- Holds a 17 kg battery down on the floor of a pallet shuttle and stops it sliding towards its open side.
- Datum: the battery's bottom edge on the open side. From there it is 284 wide and 144 high, with a 3 mm chamfer round the top and handles folded flush.
- At the far side it touches an 8 mm steel plate with a slot 32 wide, from 138 to 146 above the floor.
- On the open side the floor has two M4 threads, 16 out from the battery and 16 apart.
- A motor begins 36 out.
- The hardest empty stop pulls with about 100 N.
- The battery must come out with few tools.
- 300 a year.

About 100 N is little, so a folded strip of DC01, 30 x 2 mm, is enough. It needs no tool of its own, only a laser and a press brake.

One end is a plain tongue that goes 8 mm into the plate's slot. With its 2 mm above the 144 mm battery it lies right under the slot's upper edge at 146, so it can't lift and needs no screw there.

The strip runs over the top, down the open side and out into a 26 mm foot with two 4.5 mm holes. Two screws free the battery. The inner bend radius is 2 mm, which clears the battery's chamfer, and the foot stops 10 mm short of the motor.

The model, in OpenSCAD:

```openscad
// Battery strap, as fitted, z up. The datum, the battery's bottom edge on the
// open side, lies at x = 79, z = 24; +x leads out from the battery, and y = 0
// is the strap's middle.

$fn = 96;

SIDES = [-1, 1];
CLEAR_4 = 4.5;  // ISO 273 medium
SKIN = 2;
FRAME_Z0 = 24;
SPINE_X = 205;
SPINE_T = 8;
BATTERY = [284, 200, 144];
BATTERY_X = -63;
STRAP_W = 30;
STRAP_FOOT = 26;
STRAP_SCREW = 16;

BATTERY_X1 = BATTERY_X + BATTERY[0] / 2;
BATTERY_Z1 = FRAME_Z0 + BATTERY[2];

foot = FRAME_Z0 + SKIN;
top = BATTERY_Z1 + SKIN;
leg = BATTERY_X1 + SKIN;
eps = 0.01;

// Points on an arc about c, from angle a0 to a1.
function arc(c, r, a0, a1, n = $fn / 4) =
    [for (i = [0:n]) let (a = a0 + (a1 - a0) * i / n) c + r * [cos(a), sin(a)]];

module section() {
    top_bend = [BATTERY_X1 - SKIN, BATTERY_Z1 - SKIN];
    foot_bend = [leg + SKIN, foot + SKIN];
    polygon(concat(
        [[-SPINE_X - SPINE_T, top], [-SPINE_X - SPINE_T, BATTERY_Z1]],
        arc(top_bend, SKIN, 90, 0),
        arc(foot_bend, 2 * SKIN, 180, 270),
        [[BATTERY_X1 + STRAP_FOOT, FRAME_Z0], [BATTERY_X1 + STRAP_FOOT, foot]],
        arc(foot_bend, SKIN, 270, 180),
        arc(top_bend, 2 * SKIN, 0, 90)
    ));
}

module strap() {
    difference() {
        rotate([90, 0, 0])
            linear_extrude(STRAP_W, center = true)
                section();
        for (s = SIDES)
            translate([BATTERY_X1 + STRAP_SCREW, s * 8, FRAME_Z0 - eps])
                cylinder(d = CLEAR_4, h = SKIN + 2 * eps);
    }
}

strap();
```
